Finger and thumb set a tube cutter's depth with this knob, often in a cramped place.

- It sits for good on the tail of a hardened 5 mm screw, which is knurled and enters it by 7.5 mm.
- The screw's axis is 17 mm from the tool's turning axis, and square to it.
- The knob's inner face is 25.5 mm out along the screw from the point abreast of the turning axis. A fixed wall lies 0.5 mm inside that face.
- Once a turn the knob passes through a gap in the handle, which at the screw's height ends 45 mm from the turning axis. Flat faces 13.6 mm above and below the screw also limit it.

It must pass 0.37 N m with no more than 25 N from each fingertip, in wet or greasy hands. Volume: 50,000 a year.

Torque sets the diameter: 0.37 N m on 22 mm is 17 N at each fingertip, and a radius of 11 mm clears the flat faces. Twelve flutes give wet fingers a hold.

The knob is 10 mm long. With a sharp outer rim its corner would reach just over 45 mm from the turning axis and rub in the handle's gap. A 3 mm rounding brings it to 43.9 mm, 1.1 mm clear.

I die cast it in zinc, with flutes and rim drafted to leave the mould. The back is cored out round a 10 mm hub, which saves metal and avoids a thick lump that would cast porous.

The bore is reamed to 4.98 mm, 7.5 mm deep, so the screw's tail bottoms in it and sets the knob's place. The hard knurl cuts into the softer zinc, and no pin or grub screw is needed.

The model, in CadQuery:

```python
"""Knob. Z = 0 is its inner face, and Z runs outward along the screw's axis."""

from math import radians, tan
import cadquery as cq

ROOT_R = 0.4
CAST_DRAFT = 1.5
KNOB_D = 22
KNOB_L = 10
KNOB_EDGE_R = 3
FLUTES = 12
KNOB_BORE, KNOB_DEPTH, KNOB_HUB, KNOB_HOLLOW = 4.98, 7.5, 10, 15.5


def drafted(d, z0, z1, angle=CAST_DRAFT):
    """A round drawn from z0 to z1, narrowing on the way."""
    height = abs(z1 - z0)
    cone = cq.Solid.makeCone(
        d / 2,
        d / 2 - height * tan(radians(angle)),
        height,
        cq.Vector(0, 0, z0),
        cq.Vector(0, 0, z1 - z0),
    )
    return cq.Workplane(obj=cone)


def knob_cores():
    return (
        drafted(KNOB_HOLLOW, 0, KNOB_DEPTH - 1)
        .cut(drafted(KNOB_HUB, KNOB_DEPTH - 1, 0))
        .faces(">Z")
        .edges()
        .fillet(ROOT_R)
    )


flute = drafted(4, KNOB_L, 0).val()
flutes = (
    cq.Workplane("XY")
    .polarArray(KNOB_D / 2 + 0.8, 180 / FLUTES, 360, FLUTES)
    .eachpoint(lambda loc: flute.moved(loc))
)
bore = cq.Workplane("XY").circle(KNOB_BORE / 2).extrude(KNOB_DEPTH)

# Pressed on the screw's knurled tail
knob = (
    drafted(KNOB_D, 0, KNOB_L)
    .edges(">Z")
    .fillet(KNOB_EDGE_R)
    .cut(flutes)
    .cut(knob_cores())
    .cut(bore)
)

result = knob
```
